Two racks slide in open channels in the 94 × 58 mm top of a robot gripper's guide, and something must keep them in and end their travel. From the guide's centre, the racks are 12 mm wide and centred at y = ±14 mm, each carries a finger whose 16 × 8 mm foot rises through this piece at y = ±15 mm, and one foot moves from x = 2–18 mm shut to 27–43 mm open while the other mirrors it through the centre; four M4 screws lie at (±14, ±24.2) mm. Gripping pushes each finger with 167 N, 42 mm above the middle of its 54 mm long rack, and the gripper works in dust; ten are needed a year.

A flat plate does both jobs. It is laser-cut from 2 mm stainless 304, which stands sliding contact and dust without a coating that could wear off.

The outline matches the guide, 94 × 58 mm with 5 mm corners. Two slots let the fingers through. Each is 41 mm long, the 16 mm foot plus 25 mm of travel, so the slot's ends are the stops and no extra parts are needed. At 8.6 mm wide they leave 0.3 mm on each side of the foot.

The grip tries to tip each rack: 167 × 0.042 = 7 N m over its 54 mm length lifts its tail with about 130 N. The slots lie diagonally, so each tail presses on unbroken sheet. Four 4.5 mm holes take the screws, two along each long edge, close to the racks that they hold down.

The model, in build123d:

```python
"""Gripper cover. Keeps the racks in; its slots end the fingers' stroke."""

from build123d import *

CLEAR = {3: 3.4, 4: 4.5, 5: 5.5, 6: 6.6, 8: 9, 10: 11}  # ISO 273 medium
LEAD = 0.5
TOOL_PCD = 56
TOOL_ANGLE = 60
GUIDE = (94, 58)
STROKE = 25
COVER_T = 2
FINGER_W = 16
FINGER_Y = 15
FINGER_FOOT = 8
GRIP_PAD = (16, 40, 2)
UP = (Align.CENTER, Align.CENTER, Align.MIN)


def circle_of(r, z, count, start=0, under=False):
    """Places on a bolt circle; their z points out of the face that is drilled."""
    return [Rot(0, 0, start + k * 360 / count) * Pos(r, 0, z) * Rot(180 * under, 0, 0) for k in range(count)]


def drilled(places, d, depth):
    with Locations(*(at * Pos(0, 0, -depth) for at in places)):
        Cylinder(d / 2, depth + LEAD, align=UP, mode=Mode.SUBTRACT)


def tool_screws(z, under=False):
    return [at for start in (TOOL_ANGLE, -TOOL_ANGLE) for at in circle_of(TOOL_PCD / 2, z, 2, start, under)]


with BuildPart() as cover:
    with BuildSketch():
        RectangleRounded(*GUIDE, 5)
        with Locations(*((s * (GRIP_PAD[2] + (FINGER_W + STROKE) / 2), s * FINGER_Y) for s in (-1, 1))):
            Rectangle(FINGER_W + STROKE, FINGER_FOOT + 0.6, mode=Mode.SUBTRACT)
    extrude(amount=COVER_T)
    drilled(tool_screws(COVER_T), CLEAR[4], COVER_T)

result = cover.part
```
